This plate closes the belly of a drone and, with a second plate 30 mm above, holds its four arms. Datum: plate centre, nose toward −y; positions are x/y in mm.

Mirrored on both axes: M4 arm screws 28.3/50.9, 50.9/28.3, 59.4/82, 82/59.4; M3 leg bolts 50/7.5, 85/7.5; M3 payload blocks 81/73, 81/83; 2.9 mm tapping screws for the hoods 84/34; M3 board spacers 36/0, 0/24.

Mirrored left to right only: M3 nose hangers 76.1/−116.6, 70.4/−124.8; M3 camera shelf 14/−130, 14/−144. One M12 socket at 0/61.

Side hoods seat on straight edges at x = ±90, y = ±52. The nose shell's inner corners are ±88.5/−107.5 and ±46/−168.5.

Each arm pulls outward with 2.2 kN. The radio (8 W), regulators and master switch are bonded on top and need cooling. Rain must stay out. 40 a year.

The plate is a tension member, a heat sink and a rain cover at once, so I make it from aluminium sheet without windows. 7075-T6 at 1.5 mm takes an arm's 2.2 kN over four M4 screws with 2,200 / (4 × 4 × 1.5) = 92 MPa of bearing, far below its yield of about 500 MPa.

The outline is an octagon. Its sides at x = ±90 seat the hoods, and its ends narrow to ±57 at y = ±150, which stays inside the nose shell. Corners have 6 mm radii.

The arm holes are 4.3 mm, a close fit, because they set where the arms point. The M3 and hood screw holes are 3.4 mm, so that many parts can be fitted without forcing. The socket's hole is 12.2 mm.

Everything is flat, so one laser program cuts the outline and all 49 holes in one setting, and they keep their places to each other.

The model, in CadQuery:

```python
"""Lower plate. It closes the belly, and is the heat sink of radio, regulators and master switch."""

import math
import cadquery as cq

ARM_ANGLES = (225, 315, 135, 45)
CORNERS = ((-1, -1), (1, -1), (-1, 1), (1, 1))
M3_CLEAR = 3.4
M4_CLOSE = 4.3  # ISO 273 fine
PLATE_T = 1.5
LOWER_OUTLINE = ((90, 103), (57, 150))
PLATE_R = 6
SEAT_R = (56, 100)
SEAT_BOLT = 16
HOOD_BOSS = (6, 34, 7)
BLOCK_W = 10
BLOCK_PITCH = 10
LATCH_X, LATCH_Y = 86, 78
PDB_HOLES = ((36, 0), (-36, 0), (0, -24), (0, 24))
SOCKET_AT, SOCKET_D = (0, 61), 12  # M12 payload socket, IEC 61076-2-101
HULL_OUTLINE = ((90, 108), (47, 170))
WALL = 1.5
NOSE_SCREW = 20  # along the cheek from its rear edge
SHELF_BOLTS = ((14, -130), (-14, -130), (14, -144), (-14, -144))
GEAR_X = 70
SOCKET_BOLT_X = (-20, 15)
SOCKET_BOLT_Y = 7.5


def octagon(quarter):
    """The eight corners of an outline that is symmetric about both axes."""
    (a, b), (c, d) = quarter
    return [(a, -b), (a, b), (c, d), (-c, d), (-a, b), (-a, -b), (-c, -d), (c, -d)]


def place(x, y, angle=0):
    return cq.Location((x, y, 0), (0, 0, 1), angle)


def point(loc, x=0, y=0):
    return tuple(round(v, 3) for v in (loc * place(x, y)).toTuple()[0][:2])


ARMS = [place(0, 0, a) for a in ARM_ANGLES]
SIDES = [place(0, 0, a) * place(GEAR_X, 0) for a in (180, 0)]
CHEEK_ANGLE = math.degrees(math.atan2(HULL_OUTLINE[0][0] - HULL_OUTLINE[1][0], HULL_OUTLINE[1][1] - HULL_OUTLINE[0][1]))
CHEEKS = [
    place(s * HULL_OUTLINE[0][0], -HULL_OUTLINE[0][1], 90 - s * (90 + CHEEK_ANGLE)) * place(-WALL, -s * NOSE_SCREW)
    for s in (-1, 1)
]
LATCHES = [place(sx * LATCH_X, sy * LATCH_Y, 90 - 90 * sx) for sx, sy in CORNERS]
HOODS = [place(0, 0, a) * place(LOWER_OUTLINE[0][0], 0) for a in (180, 0)]
SEAT_XY = [point(arm, r, s * SEAT_BOLT) for arm in ARMS for r in SEAT_R for s in (-1, 1)]
HOOD_XY = [point(hood, -HOOD_BOSS[0], s * HOOD_BOSS[1]) for hood in HOODS for s in (-1, 1)]
SOCKET_XY = [point(side, x, s * SOCKET_BOLT_Y) for side in SIDES for x in SOCKET_BOLT_X for s in (-1, 1)]


def block_xy(places):
    return [point(p, -BLOCK_W / 2, s * BLOCK_PITCH / 2) for p in places for s in (-1, 1)]


M3_XY = [*SOCKET_XY, *block_xy(LATCHES + CHEEKS), *PDB_HOLES, *SHELF_BOLTS, *HOOD_XY]

result = (
    cq.Workplane("XY")
    .polyline(octagon(LOWER_OUTLINE))
    .close()
    .extrude(PLATE_T)
    .edges("|Z")
    .fillet(PLATE_R)
    .faces(">Z")
    .workplane(origin=(0, 0, 0))
    .pushPoints(SEAT_XY)
    .hole(M4_CLOSE)
    .faces(">Z")
    .workplane(origin=(0, 0, 0))
    .pushPoints(M3_XY)
    .hole(M3_CLEAR)
    .faces(">Z")
    .workplane(origin=(0, 0, 0))
    .pushPoints([SOCKET_AT])
    .hole(SOCKET_D + 0.2)
)
```
